This is one side wall of a picking arm's upper link, and all the shoulder's torque enters through it: up to 60 N m, and 25 at the elbow 300 mm away. Datums are the shoulder axis and the plate's inner face. At each axis a steel hub's flange, 70 mm wide and 6 thick with six M4 threads on a 62 circle, lies within the plate; the shoulder hub's 35 mm neck passes outward. At the elbow a cap 78 mm wide and 4 thick lies on the outer face, and the hub's screws pass through it with their heads sunk in it. Two webs meet the inner face along its edges, with M3 threads at x = 60, 170 and 235, 44.5 either side, and 4 mm dowels at x = 100 and 250 on opposite sides. A motor 42 mm square at x = 95 reaches 9 mm past the inner face. From x = 195 on, three cables of 4 and 5 mm lie up to 9 mm past it too, in a clip glued to the plate at x = 220, on their way into a groove in the elbow. A shoulder guard is held by two small screws at x = −30, 30 either side. The turret's cheek turns 16 mm out. Fifty a year, outdoors.

Both hub seats must be square and at the right distance, so I mill the plate from aluminium and bore them in one set-up from the inside. They are 70.05 mm wide and 6 deep, with 6 mm of floor for the screws, which are countersunk in it at the shoulder and in the cap at the elbow. At the shoulder each screw carries 60 / (6 × 0.031) = 320 N. A 36 mm hole lets the hub's neck through.

The plate is 400 × 100 × 14 mm, with round ends faced down to 12. That leaves 2 mm to the cheek along the plate, and 4 at the shoulder.

Between the seats I pocket the inside 10 mm deep, which clears the motor and the cables by 1 mm and saves weight. Rims 14 mm wide remain above and below; they carry the bending and take the webs' screws and dowels. Beside the elbow's seat, pocket and outer facing overlap, and the floor is only 2 mm thick there. It closes the arm but carries little.

CAD program (build123d, mm):

```python
"""Near plate. The origin is on the shoulder axis, and the inner face lies at y = 40; +x runs to the elbow, +y outward and +z to the arm's underside."""

import math
from collections import namedtuple
from build123d import *

PEDESTAL_Y = -15
PEDESTAL_TOP = 840
SHOULDER_OUT = 62
SHOULDER_UP = 77
UPPER_L = 300
WAIST_ANGLE = 168
SHOULDER_LEAN = 67
LINK_R = 50
ELBOW_CAP_T = 4
HUB_D, HUB_BOLT_D, HUB_T, HUB_FACE_Y = 70, 62, 6, 52
NEAR_PLATE_Y = (40, 54)
FAR_PLATE_Y = (-38, -26)
WEB_BOLT_Z = 44.5
WEB_BOLTS_X = (60, 170, 235)
POCKET_FLOOR_Y = 50
PIN_FIT = 0.02
HOME = Location()
TURNED_OVER = Rot(180, 0, 0)
ALONG_X, ALONG_Y = Rot(0, 90, 0), Rot(-90, 0, 0)
WAIST = Pos(0, PEDESTAL_Y, PEDESTAL_TOP)
TURRET = WAIST * Rot(0, 0, WAIST_ANGLE)
SHOULDER = Pos(SHOULDER_OUT, 0, SHOULDER_UP)
UPPER = TURRET * SHOULDER * Rot(0, -90 - SHOULDER_LEAN, 0)
CLEARANCE = {2.9: 3.4, 3: 3.4, 3.9: 4.5, 4: 4.5, 5: 5.5, 6: 6.6, 8: 9}
CAP_HEAD = {2.9: 5.5, 3: 5.5, 3.9: 7.5, 4: 7, 5: 8.5, 6: 10, 8: 13}
SUNK = "ISO10642"
TAPPING = "TAPPING"
CUT = Mode.SUBTRACT
DOWN = (Align.CENTER, Align.CENTER, Align.MAX)
FACING = {"+X": ALONG_X, "-X": Rot(0, -90, 0), "+Y": ALONG_Y, "-Y": Rot(90, 0, 0), "+Z": HOME, "-Z": Rot(180, 0, 0)}
Screws = namedtuple("Screws", "name kind d length places frames body", defaults=([HOME], "base"))  # metric screws and locknuts are set with thread locker
Dowels = namedtuple("Dowels", "name d length sunk places frames body kind", defaults=([HOME], "base", "ISO2338"))  # each is pressed so deep into the face that its place lies on


def side(y):
    """Sketches in x and z, and extrudes toward -y."""
    return Plane.XZ.offset(-y)


def on(face, at, points=((0, 0),)):
    """Places on the face that looks this way, each given by its two other coordinates."""
    k = "XYZ".index(face[1])
    return [Pos(*p[:k], at, *p[k:2]) * FACING[face] for p in points]


def ring(d, count, start=45, at=(0, 0)):
    turns = [math.radians(start + 360 * k / count) for k in range(count)]
    return [(at[0] + d / 2 * math.cos(t), at[1] + d / 2 * math.sin(t)) for t in turns]


def outline(*corners, mode=Mode.ADD):
    """A polygon in the open sketch. A third number rounds that corner, or chamfers it if negative."""
    runs = []
    for k, (x, y, *size) in enumerate(corners):
        p = Vector(x, y)
        a, b = ((Vector(*corners[j % len(corners)][:2]) - p).normalized() for j in (k - 1, k + 1))
        half, r = math.radians(a.get_angle(b)) / 2, size[0] if size else 0
        back = r / math.tan(half) if r > 0 else -r
        middle = [p + (a + b).normalized() * (r / math.sin(half) - r)] if r > 0 else []
        runs.append([p + a * back, *middle, p + b * back] if r else [p])
    edges = []
    for run, after in zip(runs, runs[1:] + runs[:1]):
        if len(run) > 1:
            edges.append(Edge.make_three_point_arc(*run) if len(run) == 3 else Edge.make_line(*run))
        if (run[-1] - after[0]).length > 1e-6:
            edges.append(Edge.make_line(run[-1], after[0]))
    face = Face(Wire(edges))
    add(face if face.normal_at().Z > 0 else -face, mode=mode)


def discs(points, d, mode=Mode.ADD):
    with Locations(*points):
        Circle(d / 2, mode=mode)


def bore(places, d, depth, lead=0):
    """Holes down from these places, with a lead-in chamfer."""
    with Locations(*places):
        Cylinder(d / 2, depth, align=DOWN, mode=CUT)
        if lead:
            Cone(d / 2, d / 2 + lead, lead, align=DOWN, mode=CUT)


def seats(screws, frames):
    return [f * p for f in frames for p in screws.places]


def pass_holes(screws, frames=(HOME,), room=0):
    """Clearance holes for a set of screws, with their countersinks, and counterbores as deep as room."""
    places, hole, head = seats(screws, frames), CLEARANCE[screws.d], 2.24 * screws.d
    bore(places, hole, screws.length, (head - hole) / 2 if screws.kind == SUNK else 0)
    if room:
        bore([p * Pos(0, 0, room) for p in places], CAP_HEAD[screws.d] + 1, room)


def free(dowels):
    return round(dowels.d + PIN_FIT, 2)


def reamed(places, d, depth, through):
    bore(places, d, depth)
    if not through:
        bore(places, round(d) - 0.2, depth + 1)


def dowel_holes(dowels, through=0):
    """In the piece that slides onto the dowels; through: its thickness, if the holes are open."""
    reamed([p * TURNED_OVER for p in dowels.places], free(dowels), through or dowels.length - dowels.sunk + 0.5, through)


ELBOW_AXLE = (UPPER_L, 0)
WEB_BOLTS = [(x, s * WEB_BOLT_Z) for x in WEB_BOLTS_X for s in (-1, 1)]
NEAR_WEB_SCREWS = Screws("Near web screw", SUNK, 3, 20, on("+Y", NEAR_PLATE_Y[1], WEB_BOLTS), [UPPER], "upper arm")
HUB_SCREWS = Screws("Hub screw", SUNK, 4, 12, on("+Y", HUB_FACE_Y, ring(HUB_BOLT_D, 6, 0)), [UPPER], "upper arm")
ELBOW_CAP_SCREWS = Screws("Elbow cap screw", SUNK, 4, 16, on("+Y", HUB_FACE_Y + ELBOW_CAP_T, ring(HUB_BOLT_D, 6, 0, ELBOW_AXLE)), [UPPER], "upper arm")
BOTTOM_WEB_DOWELS, TOP_WEB_DOWELS = (Dowels(f"{which} web dowel", 4, 12, 6, on("+Y", NEAR_PLATE_Y[0], [at]) + on("-Y", FAR_PLATE_Y[1], [at]), [UPPER], "upper arm")
                                     for which, at in (("Bottom", (100, WEB_BOLT_Z)), ("Top", (250, -WEB_BOLT_Z))))
GUARD_SCREWS = Screws("Guard screw", TAPPING, 2.9, 13, on("+Y", NEAR_PLATE_Y[0] + 5, ring(85, 4)[1:3]), [UPPER], "upper arm")


def link_outline(inset=0):
    with Locations((UPPER_L / 2, 0)):
        SlotCenterToCenter(UPPER_L, 2 * (LINK_R - inset))


inside, outside = NEAR_PLATE_Y
with BuildPart() as plate:
    with BuildSketch(side(outside)):
        link_outline()
    extrude(amount=outside - inside)
    bore(on("+Y", outside, [(0, 0), ELBOW_AXLE]), 2 * LINK_R + 2, outside - HUB_FACE_Y)
    bore(on("-Y", inside, [(0, 0), ELBOW_AXLE]), HUB_D + 0.05, HUB_T, 0.5)
    bore(on("-Y", inside), 36, 14)
    with BuildSketch(side(inside)) as pocket:  # room for the elbow's motor, and for the cables on their way into the elbow's groove
        outline((48, -36, 20), (UPPER_L, -36), (UPPER_L, 36), (48, 36, 20))
        discs([ELBOW_AXLE], HUB_D + 4, CUT)
        fillet(pocket.vertices().group_by(Axis.X)[-1], 7.5)
    extrude(amount=inside - POCKET_FLOOR_Y, mode=CUT)
    pass_holes(NEAR_WEB_SCREWS)
    pass_holes(HUB_SCREWS)
    pass_holes(ELBOW_CAP_SCREWS)
    dowel_holes(BOTTOM_WEB_DOWELS)
    dowel_holes(TOP_WEB_DOWELS)
    pass_holes(GUARD_SCREWS, room=9)

result = plate.part
```
